A quad's steering knuckle is a channel of 8 mm S355 plate, 72 mm wide, with the wheel spindle through its web. It needs stiffening inside, by one piece on each side of the spindle.

- Datum: the spindle's axis, at the lower ball stud's distance from the wheel; x points toward the wheel.
- The web's inner face is at x = 27 mm, the flanges' inner faces are 50 mm above and below the axis, and the inner bend radius is 15 mm.
- The ball studs pass through the flanges at x = 0 below and x = -30 above. Their nuts reach 19 mm to either side of the spindle's axis.
- The web has a 26 mm hole for the spindle.
- Worst load: 3.85 kN sideways at the lower ball, 85 mm below the axis.
- 160 a year.

At spindle height the load bends the knuckle with 3.85 kN × 85 mm = 327 N m. The bare web, less its hole, has a section modulus of 489 mm³ and would see 669 MPa, far above the 355 MPa of its steel. Two ribs, 6 mm thick and 31 mm deep there, raise the modulus to about 4,000 mm³ and bring the stress down to some 81 MPa.

The rib is a flat laser-cut plate of S355, which welds well to the channel. It fills the channel's height of 100 mm. Its two corners at the web are rounded to 16 mm, so they clear the 15 mm bends.

The free edge reaches just past the axis of each ball stud: it stands upright at x = -4 from the lower flange to the spindle's height, then slopes out to x = -32 just below the upper flange. Each flange is thus held out to its stud. The slope leaves the middle open on the side away from the wheel.

The part in build123d (millimetres):

```python
"""Knuckle rib. Two of them box the knuckle in, one on each side of the spindle.

The origin lies beside the spindle's axis, level with it; x points toward the wheel, and y points up.
"""

import math
from build123d import *

SIDES = (1, -1)  # signs for the lower and the upper ball
AXLE_Z = 300
LOW_Z = 215
MID_Z = 385
CASTER, KINGPIN_LEAN = 5, 10
ARM_Z = (LOW_Z, MID_Z)
BALL_X = 400
TAPER_RISE = 20
SEAT_COLLAR = 7
RIB_SHEET = 6
KNUCKLE_BEND = 15
KNUCKLE_SHEET = 8
KNUCKLE_FACE = 35
ARM_BALLS = [Vector(BALL_X - (z - LOW_Z) * math.tan(math.radians(KINGPIN_LEAN)), (z - AXLE_Z) * math.tan(math.radians(CASTER)), z) for z in ARM_Z]
STUD_RISE = TAPER_RISE + SEAT_COLLAR
KNUCKLE_HALF = (MID_Z - LOW_Z) / 2 - STUD_RISE
LOWER_SEAT, UPPER_SEAT = (Vector(ball.X - BALL_X, ball.Y, -s * KNUCKLE_HALF) for ball, s in zip(ARM_BALLS, SIDES))

web, high = KNUCKLE_FACE - KNUCKLE_SHEET, KNUCKLE_HALF - KNUCKLE_SHEET
low, top = LOWER_SEAT.X - 4, UPPER_SEAT.X - 2
with BuildPart() as part:
    with BuildSketch() as sketch:
        Polygon((low, -high), (web, -high), (web, high), (top, high), (top, high - 6), (low, 0), align=None)
        fillet(sketch.vertices().group_by(Axis.X)[-1], KNUCKLE_BEND + 1)
    extrude(amount=RIB_SHEET)

result = part.part
```
